Where a front rotor arm leaves the cage of a small passenger aircraft, the corner has to be stiffened so that the arm can't swing or twist.

The datum is the lower front end of the brow rail, on the centre line of its outer face. That face is upright and 45 mm deep, and the rail climbs rearward at 25°. The arm's root is a 50 mm square tube, level, with its underside 115 mm above the datum. Its forward face crosses the plane of the rail's outer face 259 mm behind the datum. From there it runs forward and outboard, 36° off the flight direction, to a hinge 265 mm forward and 412 mm outboard of the datum.

The arm carries 920 N of lift, 550 mm beyond the hinge. A strut already props the root 114 mm from the hinge; stay clear of it. Both tubes are 6061 aluminium. Forty pieces a year, for left and right.

Two tubes that meet at a slant leave a three-cornered gap, and a flat plate across it is the simplest way to tie them. I cut it by laser from 3 mm 5052, which welds well to 6061 and needs no bend.

One edge follows the brow rail's outer face. The other follows the forward face of the root, out to about 190 mm from the hinge, which leaves the strut's head free. The edges are trimmed to the tubes, so the plate drops into place for welding.

Three windows take out weight. The ribs between them are about 14 mm wide or more and run across the corner from tube to tube. The free edge turns through a 70 mm radius near the rail, so that no sharp notch sits beside the weld.

The plate is flat, so the same piece turned over fits the other side.

CAD program (CadQuery, mm):

```python
"""Front web, drawn flat as the left-hand piece.

Its point x = 0, y = 0 at mid-thickness lies 8 mm forward of the brief's datum and 15 mm above it. x runs rearward up the rail,
y outboard to the arm's root, and z out of the plate's lower face.
The tubes are laid out in the aircraft's axes: x rearward, y to the right, z up. There the brief's datum is (-380, -145, 765).
"""

import math
import cadquery as cq

Y, Z = cq.Vector(0, 1, 0), cq.Vector(0, 0, 1)
ARM = (50, 50, 3)
KEEL = (35, 45, 2)
PLATE = 3
HALF = ARM[0] / 2
ROTOR_X, ROTOR_Y = 1090, 880
FRONT_SWEEP = 36
ROOF_Z = 880  # underside of the roof
ARM_Z = ROOF_Z + HALF
REACH = 550
SHOULDER = 10
SIDE = 145  # outer face of the side frames
SIDE_Y = -(SIDE - KEEL[0] / 2)
BROW, NOSE_TOP = cq.Vector(-380, SIDE_Y, 765), cq.Vector(-684, SIDE_Y, 480)
BROW_RISE = 25  # degrees, from the brow up to the front arm


def heading(degrees):
    return cq.Vector(math.cos(math.radians(degrees)), math.sin(math.radians(degrees)), 0)


def meet(a, b, cut):
    """Where the line from a to b passes through a plane, given as a point and a normal."""
    origin, normal = cut
    return a + (b - a) * ((origin - a).dot(normal) / (b - a).dot(normal))


def mitre(a, b, c):
    """The cut that halves the corner at b."""
    return b, (b - a).normalized() + (c - b).normalized()


def outline(*corners):
    """A plate through corners (x, y) or (x, y, radius)."""
    points = [c[:2] for c in corners]
    sketch = cq.Sketch().polygon([*points, points[0]])
    for x, y, *radius in corners:
        if radius:
            sketch = sketch.reset().vertices(cq.selectors.NearestToPointSelector((x, y, 0))).fillet(radius[0])
    return cq.Workplane("XY").placeSketch(sketch.reset()).extrude(PLATE)


def hull(points):
    """The convex outline round points in a plane."""
    def chain(row):
        out = []
        for p in row:
            while len(out) > 1 and (out[-1][0] - out[-2][0]) * (p[1] - out[-2][1]) - (out[-1][1] - out[-2][1]) * (p[0] - out[-2][0]) < 1e-3:
                out.pop()
            out.append(p)
        return out[:-1]
    row = sorted({(round(x, 5), round(y, 5)) for x, y in points})
    return chain(row) + chain(row[::-1])


def tube(section, a, b, start, end):
    """The plane and the corners of the tube on the line from a to b, between two cutting planes."""
    a, b = meet(a, b, start), meet(a, b, end)
    way = (b - a).normalized()
    plane = cq.Plane(a, way, Z - way * Z.dot(way))
    w, h = section[0] / 2, section[1] / 2
    corners = []
    for x, (_, normal) in ((0, start), ((b - a).Length, end)):
        nx, ny, nz = (normal.dot(axis) for axis in (plane.xDir, plane.yDir, plane.zDir))
        corners += [plane.toWorldCoords((x - (ny * y + nz * z) / nx, y, z)) for y in (-w, w) for z in (-h, h)]
    return plane, corners


def foot(plane, corners):
    """What a tube takes out of a plate that lies about a plane."""
    points = [plane.toLocalCoords(p) for p in corners]
    inside = [p for p in points if abs(p.z) <= PLATE / 2]
    inside += [p + (q - p) * ((z - p.z) / (q.z - p.z))
               for p in points for q in points for z in (-PLATE / 2, PLATE / 2) if p.z < z < q.z]
    return outline(*hull((p.x, p.y) for p in inside))


def web_plane(origin, along, toward):
    return cq.Plane(origin, along - origin, (along - origin).cross(toward - origin))


FRONT_WAY = heading(180 + FRONT_SWEEP)
FRONT_HINGE = cq.Vector(-ROTOR_X, -ROTOR_Y, ARM_Z) - FRONT_WAY * REACH
ROOT_PLANE, FRONT_ROOT = tube(ARM, FRONT_HINGE, FRONT_HINGE - FRONT_WAY,
                              (FRONT_HINGE - FRONT_WAY * SHOULDER, FRONT_WAY), (cq.Vector(0, 0, 0), Y))
ROOT_LEFT = (ROOT_PLANE.toWorldCoords((0, HALF, 0)), ROOT_PLANE.yDir)
CROWN = BROW + cq.Vector(math.cos(math.radians(BROW_RISE)), 0, math.sin(math.radians(BROW_RISE)))
_, BROW_RAIL = tube(KEEL, BROW, CROWN, mitre(NOSE_TOP, BROW, CROWN), ROOT_LEFT)
FRONT_WEB = web_plane(cq.Vector(-388, -SIDE, 780), cq.Vector(-140, -SIDE, 893), cq.Vector(-530, -440, 886))

# A gusset that is trimmed to the tubes that it is welded between
web = (
    outline((6, -8), (8, 4), (78, 40, 70), (-72, 334), (-58, 345), (262, 40), (262, -8))
    .cut(foot(FRONT_WEB, FRONT_ROOT))
    .cut(foot(FRONT_WEB, BROW_RAIL))
    .cut(outline((-24, 272, 2), (62, 112, 3), (70, 150, 3)))
    .cut(outline((78, 172, 3), (152, 30, 7), (182, 30, 7), (116, 146, 3)))
    .cut(outline((150, 114, 2), (200, 30, 5), (240, 30, 2)))
)

# Offcuts beyond the tubes fall away
result = cq.Workplane(obj=max(web.solids().vals(), key=lambda s: s.Volume()))
```
